- Seals the place where a signal lead leaves a motor's plastic cover, both under the clamp plate and round the lead.
- Datum: the lead's axis where it crosses the cover's flat seat.
- Seat: 23 wide, reaching 9.3 one way and 7.7 the other, with a 9.5 bore for the lead.
- Lead: round jacket, 7 across.
- Clamp plate: 23 x 18.6, centred on the lead. Four pegs, 2.2 thick, hold it 1.2 off the seat at (±9.2, ±6).
- Two 2.2 screws pass at (±9.2, 0).
- Water jets and oil mist; a warm motor.
- 20,000 a year.

There are two leak paths, under the plate and along the jacket. One moulded piece closes both and can't be fitted with half of it missing. Nitrile stands the oil.

The flat part follows the plate, 23 x 18.6, and is 1.5 mm thick. The pegs stop the plate at 1.2, a squeeze of 20%. Six holes of 2.5 mm pass the pegs and screws, and 3.2 mm of unbroken rubber lies between them and the bore.

A sleeve 3 mm long hangs into the bore. Its hole is 6.3 mm for the 7 mm jacket, and its outside tapers from 9.8 to 8.8, to start easily and tighten as it goes home. The lead is already through it, and swells the tip to about 9.3 mm, 0.2 less than the bore. A tip of 9.5 would swell to about 10, 0.5 more than the bore, and wouldn't start easily. The wall at the sleeve's root shrinks from 1.75 to 1.25 mm, nearly 30%, and grips the lead all round.

CAD program (build123d, mm):

```python
"""Feedback outlet gasket."""

from build123d import *

HOOD_W = 23
HOOD_HOLE = 9.5
CLAMP_L = 18.6
CLAMP_SCREW_X = 9.2
CLAMP_GASKET_T = 1.5
CLAMP_HOLE = 2.5
CLAMP_STOP = (9.2, 6)
SLEEVE_L = 3
SLEEVE_GRIP = 0.7
SLEEVE_TIP_D = 8.8  # the lead swells it to 9.3, which still enters the bore
LEAD_D = 7
UP = (Align.CENTER, Align.CENTER, Align.MIN)


def sketch(points, plane=Plane.XY):
    """A closed outline with its corner radii, as a face on that plane."""
    with BuildSketch() as flat:
        clockwise = sum(a[0] * b[1] - a[1] * b[0] for a, b in zip(points, [*points[1:], points[0]])) < 0
        Polygon(*[p[:2] for p in (points[::-1] if clockwise else points)], align=None)
        for radius in sorted({p[2] for p in points if len(p) > 2}):
            corners = [Vector(p[:2]) for p in points if p[2:] == (radius,)]
            fillet([v for v in flat.vertices() if any((Vector(v) - c).length < 1e-6 for c in corners)], radius)
    return plane * flat.sketch


def box_outline(x0, y0, x1, y1, *radius):
    return [(x0, y0, *radius), (x1, y0, *radius), (x1, y1, *radius), (x0, y1, *radius)]


CLAMP_SCREWS = [(-CLAMP_SCREW_X, 0), (CLAMP_SCREW_X, 0)]
CLAMP_STOPS = [(x * CLAMP_STOP[0], y * CLAMP_STOP[1]) for x in (-1, 1) for y in (-1, 1)]

with BuildPart() as gasket:
    extrude(sketch(box_outline(-HOOD_W / 2, -CLAMP_L / 2, HOOD_W / 2, CLAMP_L / 2, 0.6)), CLAMP_GASKET_T)
    with Locations(Plane.XY.reverse()):
        Cone(HOOD_HOLE / 2 + 0.15, SLEEVE_TIP_D / 2, SLEEVE_L, align=UP)
    Hole((LEAD_D - SLEEVE_GRIP) / 2)
    with Locations(*CLAMP_SCREWS, *CLAMP_STOPS):
        Hole(CLAMP_HOLE / 2)

result = gasket.part
```
